Outboard side plate of a rocker that carries two driven wheels on a climbing robot. Positions are (along, height) from the floor under the rocker's middle.

- Wheel bearings 20 × 32 × 7 at (±95, 60), put in from the wheel side.
- Three spacer rods with 8 mm spigots and M5 threads at (0, 82) and (±66, 124).
- Two 32 mm gearheads pass through at (±20, 129). Their carrier slides 3 down and 1.5 up on the outboard face. It is held by four M4 at (±13, 153) and (±39, 108), and an M4 screw from above draws it up by a rib between the motors.
- Decks rest on top at height 134, with M4 at ±55 and ±77.
- An 18 mm washer must pass through at (0, 110).
- A steel edge can rise to 70 under the middle.
- Belts load each wheel bearing with 580 N toward its motor.
- 40 a year, in spray.

Bearings and motors stand on one plate, so nearly all of the belts' pull closes inside it. I make it from 8 mm 6061: a 7 mm bearing seat then still leaves a 1 mm lip, with a 29 mm hole, to stop the ring.

A laser cuts the blank with all its windows. The seats are bored in one set-up, because the two axles must be parallel, and the threads follow in a jig. Black anodising protects it.

The underside is arched to 75 mm in the middle, over the steel edge. A tower rises round the motors. Its window leaves 1.5 mm round the gearheads at both ends of their slide, and reaches down as a 20 mm slot to let the washer through to the pivot. An 8 mm bar closes the tower's top and carries the jack screw. Two further windows lighten the plate and leave ribs between bearings, motors and decks.

The part in build123d (millimetres):

```python
"""Outer plate."""

import math
from functools import cache
from build123d import *

BALL_R = 60
WHEEL_Y = 95  # half the wheelbase
PIVOT_Z = 110
BELLY = 75  # under the middle: a square outside edge rises to 70 between the wheels
PITCH = {2.5: 0.45, 3: 0.5, 4: 0.7, 5: 0.8, 6: 1}
CLEAR = {2.5: 2.9, 3: 3.4, 4: 4.5, 5: 5.5}
B6804 = (20, 32, 7, 23.8)
LEAD = 0.3
SEAT_TIGHT = 0.012
PLATE_T = 8
BELT_PITCH = 5
PITCH_LINE = 0.57
MOTOR_TEETH = 18
MOTOR_Y = 20
AXLE_TEETH = {"Drive": 30, "Magnet": 24}
BELT_LENGTH = {"Drive": 325, "Magnet": 360}
PULLEY_R = {z: round(z * BELT_PITCH / math.tau - PITCH_LINE, 2) for z in (MOTOR_TEETH, *AXLE_TEETH.values())}
BELT_RUN = {kind: BELT_LENGTH[kind] - BELT_PITCH * (MOTOR_TEETH + z) / 2 for kind, z in AXLE_TEETH.items()}
CENTRES = {kind: (run + math.sqrt(run ** 2 - 8 * (PULLEY_R[AXLE_TEETH[kind]] - PULLEY_R[MOTOR_TEETH]) ** 2)) / 4 for kind, run in BELT_RUN.items()}
MOTOR_Z = {kind: round(BALL_R + math.sqrt(centres ** 2 - (WHEEL_Y - MOTOR_Y) ** 2), 2) for kind, centres in CENTRES.items()}
SLACKEN = 3
TAKE_UP = 1.5
CARRIER_SCREWS = [(side * y, z) for y, z in ((13, 24), (39, -21)) for side in (-1, 1)]  # from between the motors; clear of pulleys and belts
WAIST_R = 17.5
WAIST_W = 11
RIB_TOP = 22
JACK_BAR = (RIB_TOP + 2, RIB_TOP + 10)
PLATE_NOSE = 22
DECK_Z = 134
DECK_SCREW_Y, DECK_THREAD, TOWER_Y = (55, 77), 10, 47
PLATE_SIDE = [(14, BELLY, 20), (70, BALL_R - PLATE_NOSE, 20), (WHEEL_Y + PLATE_NOSE, BALL_R - PLATE_NOSE, 20), (WHEEL_Y + PLATE_NOSE, 78, 6),
              (DECK_SCREW_Y[1] + 6, DECK_Z, 3), (TOWER_Y, DECK_Z, 1)]  # y, z, corner radius
TOWER = [(43, 13, 14), (19, JACK_BAR[1], 8)]  # round the motors, from their height
PLATE_WINDOW = {"Magnet": [(26, 78, 4), (71, 48, 4), (71, 89, 8), (100, 89, 3), (83, 116, 4), (52, 115, 6), (42, 126, 4), (26, 134, 4)],  # inner plate
                "Drive": [(12, 87, 4), (72, 47, 4), (74, 81, 14), (101, 87, 3), (83, 116, 4), (48, 115, 4), (46, 99, 8), (12, 98, 4)]}  # outer plate
WHEEL_LIP_D = 29
SPACERS = [(-66, 124), (0, BELLY + 7), (66, 124)]
SPACER_SEAT = (8, 2)
DOWN = (Align.CENTER, Align.CENTER, Align.MAX)


def both(y, z):
    return [(-y, z), (y, z)]


def mirrored(corners):
    return [(-u, v, r) for u, v, r in reversed(corners)]


def outline(corners):
    """A polygon of (u, v, corner radius), as a sketch."""
    with BuildSketch() as s:
        Polygon(*[c[:2] for c in corners], align=None)
        for u, v, r in corners:
            if r:
                fillet(s.vertices().sort_by_distance((u, v, 0))[0], r)
    face = s.sketch.face()
    return Sketch([face if face.normal_at().Z > 0 else -face])


def core_depth(d, depth):
    return depth + 3 * PITCH[d]


def tapped(d, depth):
    """A blind thread at each current place, with the core hole below it."""
    Cylinder(d / 2, depth, align=DOWN, mode=Mode.SUBTRACT)
    Cylinder((d - PITCH[d]) / 2, core_depth(d, depth), align=DOWN, mode=Mode.SUBTRACT)


def seat(d, depth):
    """A bore with a lead-in at each current place."""
    Cylinder(d / 2, depth, align=DOWN, mode=Mode.SUBTRACT)
    Cone(d / 2, d / 2 + LEAD, LEAD, align=DOWN, mode=Mode.SUBTRACT)


def facing(at, normal):
    return Plane(origin=at, z_dir=normal).location


DECK_THREADS = [place for y in DECK_SCREW_Y for place in both(y, DECK_Z)]
KEY_HOLE = 20


def motor_window(kind):
    """Room for two gearheads and the carrier's rib to slide; in the outer plate also the way in for the pivot's end washer and its screw."""
    side, rib, low, high = MOTOR_Y + WAIST_R, WAIST_W / 2 + 1.5, MOTOR_Z[kind] - SLACKEN - WAIST_R, MOTOR_Z[kind] + TAKE_UP + WAIST_R
    half = [(side, low, WAIST_R), (side, high, WAIST_R), (rib, high, 1), (rib, MOTOR_Z[kind] + JACK_BAR[0], 3)]
    if kind == "Drive":
        half = [(KEY_HOLE / 2, PIVOT_Z - KEY_HOLE / 2, 6), (KEY_HOLE / 2, low, 2), *half]
    return outline(half + mirrored(half))


def plate_blank(kind):
    """Arched below, with a tower in whose window the motors slide."""
    half = PLATE_SIDE + [(y, MOTOR_Z[kind] + z, r) for y, z, r in TOWER]
    with BuildSketch() as s:
        add(outline(half + mirrored(half)))
        add([outline(PLATE_WINDOW[kind]), outline(mirrored(PLATE_WINDOW[kind])), motor_window(kind)], mode=Mode.SUBTRACT)
    return s.sketch


def plate_seats(kind):
    """What both plates of a rocker have, on their wheel side. X runs lengthwise and Y is the height above the floor."""
    with Locations((0, 0, PLATE_T)):
        with Locations(*both(WHEEL_Y, BALL_R)):
            seat(B6804[1] - SEAT_TIGHT, B6804[2])
            Hole(WHEEL_LIP_D / 2)
        with Locations(*SPACERS):
            seat(*SPACER_SEAT)
            Hole(CLEAR[5] / 2)
        with Locations(*[(y, MOTOR_Z[kind] + z) for y, z in CARRIER_SCREWS]):
            Hole(2)
    with Locations(*[facing((y, z, PLATE_T / 2), (0, 1, 0)) for y, z in DECK_THREADS]):
        tapped(4, DECK_THREAD)
    with Locations(facing((0, MOTOR_Z[kind] + JACK_BAR[1], PLATE_T / 2), (0, 1, 0))):
        Cylinder(CLEAR[4] / 2, JACK_BAR[1] - JACK_BAR[0], align=DOWN, mode=Mode.SUBTRACT)


@cache
def make_outer_plate():
    with BuildPart() as p:
        extrude(plate_blank("Drive"), amount=PLATE_T)
        plate_seats("Drive")
    return p.part


result = make_outer_plate()
```
